- Rear shell of a small tilting camera on a drone.
- Datum: tilt axis along x (port positive), y up, z forward; the front shell meets this one at z = 0.
- Starboard: half of a ball bearing's seat, 10 mm outside, 3 mm wide, from x = -12.1 to -9.1.
- Port: a motor shaft of 4.6 mm with flats 3.7 mm apart, facing fore and aft, from x = 11.2 to 13.3. It turns the camera with up to 12 N mm.
- Front shell's fixing points: (-7.6, 7.2) and (10.6, -7.2).
- The camera module's back is at z = 0.5, centred on x = 3. A foam pad on it, 5 x 8 x 1.5 mm, must be squeezed to 1 mm to keep the module seated.
- The yoke leaves 27.2 mm between its arms and 15.9 mm behind the axis, from 30° up to 100° down.
- 50,000 a year, used outdoors.

Three things must be held when two screws close the shells: bearing, shaft and camera module. This half does its share of each.

For the bearing it has a half-round seat of 10 mm. For the shaft it has a jaw on the rear flat; the joint is cut back 0.3 mm from x = 6 outward, so the port screw clamps the shaft before the shells meet there. For the module, two ribs at y = ±3 end at z = -0.5. The module's back is at 0.5, so the foam is left exactly 1 mm.

The shell is moulded in ABS with 1.1 mm walls. It is 26.4 mm wide, which leaves 0.4 mm to each yoke arm, and only 9 mm deep, so it swings well clear of the bar. The screw heads sink into wells from behind, with 1.3 mm of plastic under the starboard one and 1 mm under the port one, where the joint is cut back.

The block under the bearing is cored from the joint side. Solid, it would be 4 mm thick below the seat and 5 mm wide, so it would sink and pull the seat out of round. The core runs from x = -12.1 to -9.1 and y = -4.9 to 4.9, down to z = -7.9, which leaves a floor of 1.1 mm and walls of 1 to 1.4 mm. In it stand 1 mm ribs at y = 0 and ±3 whose tips keep the seat's round. The core is 0.1 mm narrower on each side than the bearing, so the seat also keeps its round for the first 1 mm below the joint.

CAD program (build123d, mm):

```python
"""Camera back."""

import math
from build123d import *

RIB = 1.0  # at its tip
DRAFT = 1.0
RIB_DRAFT = 0.6
WELL = 3.7
BOSS = 4.0
TINY_CLEAR = 1.6
TINY_WELL = 3.0
GRIP = 1.3  # plastic under a screw's head; the slit takes its depth off this at the port screw
CAMERA_HALF = 13.2
CAMERA_R = 10.3
CAMERA_BACK = 9
SNOUT = 11
CAMERA_BEVEL = 0.6
LENS_X = 3
CAMERA_SCREWS = [(-7.6, 7.2), (10.6, -7.2)]
SENSOR_BACK = 0.5
CUSHION_SIZE = (5, 8, 1.5)
CUSHION_SQUEEZE = 0.5
GM_SHAFT = 4.6
GM_FLATS = 3.7
SLIT = 0.3  # stays open between the halves that clamp those flats
IDLER, IDLER_X = (6, 10, 3), 9.1  # ball bearing MR106ZZ


def oblong(x0, x1, y0, y1, radius=0.0):
    return [(x0, y0, radius), (x1, y0, radius), (x1, y1, radius), (x0, y1, radius)]


def centred(x, y, length, width, radius=0.0):
    return oblong(x - length / 2, x + length / 2, y - width / 2, y + width / 2, radius)


def slope(height, degrees):
    return abs(height) * math.tan(math.radians(degrees))


def outline(corners, inset=0.0, z=0.0):
    """The closed wire through corners at height z, moved inward by inset."""
    points = [Vector(c[0], c[1], z) for c in corners]
    hand = math.copysign(1, sum(a.cross(b).Z for a, b in zip(points, points[1:] + points[:1])))
    bends = []
    for k, point in enumerate(points):
        come, go = (point - points[k - 1]).normalized(), (points[(k + 1) % len(points)] - point).normalized()
        point = point + Vector(-come.Y - go.Y, come.X + go.X) * (hand * inset / (1 + come.dot(go)))
        if len(corners[k]) > 2 and corners[k][2]:
            radius = max(corners[k][2] - inset * math.copysign(1, hand * come.cross(go).Z), 0.25)
            half = math.radians(come.get_angle(go)) / 2
            reach = radius * math.tan(half)
            bends.append((point - come * reach, point + (go - come).normalized() * (radius / math.cos(half) - radius), point + go * reach))
        else:
            bends.append((point,))
    edges = []
    for bend, following in zip(bends, bends[1:] + bends[:1]):
        if len(bend) > 1:
            edges.append(Edge.make_three_point_arc(*bend))
        edges.append(Edge.make_line(bend[-1], following[0]))
    return Wire(edges)


def prism(corners, z0, z1, draft=DRAFT, inset=0.0):
    """The outline holds at z0 and narrows by draft toward z1."""
    if not draft:
        return Solid.extrude(Face(outline(corners, inset, z0)), (0, 0, z1 - z0))
    return Solid.make_loft([outline(corners, inset, z0), outline(corners, inset + slope(z1 - z0, draft), z1)], True)


def post(at, z0, z1, d, draft=0.0):
    """A round of diameter d at z0, narrowing by draft toward z1."""
    base = Plane((at[0], at[1], z0), x_dir=(0.6, 0.8, 0), z_dir=(0, 0, z1 - z0))
    return Solid.make_cone(d / 2, d / 2 - slope(z1 - z0, draft), abs(z1 - z0), base) if draft else Solid.make_cylinder(d / 2, abs(z1 - z0), base)


def boss(at, tip, root, d=BOSS, draft=RIB_DRAFT):
    """A drafted boss of diameter d at its tip."""
    return post(at, tip, root, d, -draft)


def rib(a, b, tip, root, thick=RIB, draft=RIB_DRAFT):
    """A drafted rib from a to b, of that size at its tip."""
    a, b = Vector(a[0], a[1]), Vector(b[0], b[1])
    side = Vector(a.Y - b.Y, b.X - a.X).normalized() * (thick / 2)
    return prism([(p.X, p.Y) for p in (a - side, b - side, b + side, a + side)], tip, root, -draft)


def block(x0, x1, y0, y1, z0, z1):
    return Solid.make_box(abs(x1 - x0), abs(y1 - y0), abs(z1 - z0), Plane((min(x0, x1), min(y0, y1), min(z0, z1))))


def tower(at, seat, root, well=WELL, grip=GRIP, wall=1.05):
    """A hollow screw tower from root to seat: its outside, and the well for the screw's head."""
    way = math.copysign(1, seat - root)
    return boss(at, seat, root, well + 2 * wall), boss(at, seat - way * grip, root - way * 2, well)


def shaft_seat(x0, x1):
    """Round a gimbal motor's shaft; the jaws bear on its two flats."""
    return along_x(x0, x1, GM_SHAFT + 0.04) & block(x0, x1, -5, 5, -GM_FLATS / 2, GM_FLATS / 2)


def camera_body(depth, radius, inset=0.0):
    """Half of the camera's barrel, from the tilt axis to depth."""
    way, r = math.copysign(1, depth), CAMERA_R - inset
    far = abs(depth) - inset
    profile = [(-r - 0.1, -way * 3), (r + 0.1, -way * 3), (r - 0.3, way * far, radius - inset), (0.3 - r, way * far, radius - inset)]
    barrel = Plane.YZ.location * prism(profile, -20, 20, 0)
    body = (barrel & prism(centred(0, 0, 2 * CAMERA_HALF, 30), -way * bool(inset), depth, DRAFT, inset)).solid()
    left, *_, right = body.faces().sort_by(Axis.X)
    rims = [edge for end in (left, right) for edge in end.edges() if edge.center().Z * way > 0.1]
    return body if inset > 1 else body.chamfer(CAMERA_BEVEL, None, rims)


def along_x(x0, x1, d):
    return Solid.make_cylinder(d / 2, x1 - x0, Plane((x0, 0, 0), x_dir=(0, 0.6, 0.8), z_dir=(1, 0, 0)))


def camera_seats(way):
    """What both shells add and cut: the idler bearing's seat, and jaws for the tilt motor's shaft with their slit."""
    outer = -IDLER_X - IDLER[2]
    adds = [prism(oblong(-15, 1 - IDLER_X, -6.1, 6.1), 0, way * SNOUT, -RIB_DRAFT), prism(oblong(CAMERA_HALF - 2, 15, -6.1, 3.4), 0, way * SNOUT, -RIB_DRAFT)]
    cuts = [along_x(outer - 0.03, -IDLER_X + 0.03, IDLER[1]), along_x(-15, -7, IDLER[1] - 1.3), shaft_seat(CAMERA_HALF - 2.5, 15)]
    return adds, cuts + [block(LENS_X + 3, 15, -12, 12, -SLIT, 1)] * (way < 0)


adds, cuts = camera_seats(-1)
skin = camera_body(-CAMERA_BACK, 4.5, 0.4)
towers = [tower(at, 0, -CAMERA_BACK, TINY_WELL) for at in CAMERA_SCREWS]
rib_tip = SENSOR_BACK - CUSHION_SIZE[2] + CUSHION_SQUEEZE
# The block under the bearing is cored to ribs. They start inside the bearing's round, which so shapes their tips.
seat_ribs = [rib((-IDLER_X - IDLER[2] - 0.5, y), (0.5 - IDLER_X, y), -3.5, -CAMERA_BACK + 0.6) for y in (0, 3, -3)]
seat_core = prism(oblong(-IDLER_X - IDLER[2], -IDLER_X, -4.9, 4.9), 0, 1.1 - CAMERA_BACK, RIB_DRAFT).cut(*seat_ribs)
with BuildPart() as shell:
    add(camera_body(-CAMERA_BACK, 4.5))
    add(camera_body(-CAMERA_BACK, 4.5, 1.1), mode=Mode.SUBTRACT)
    add([*[s & skin for s in adds + [t[0] for t in towers]], *[rib((LENS_X - 2, y), (LENS_X + 2, y), rib_tip, -CAMERA_BACK + 0.6) for y in (3, -3)]])
    add([*cuts, *[t[1] for t in towers], *[post(at, 1, -3, TINY_CLEAR) for at in CAMERA_SCREWS]], mode=Mode.SUBTRACT)
    add(seat_core, mode=Mode.SUBTRACT)

result = shell.part
```
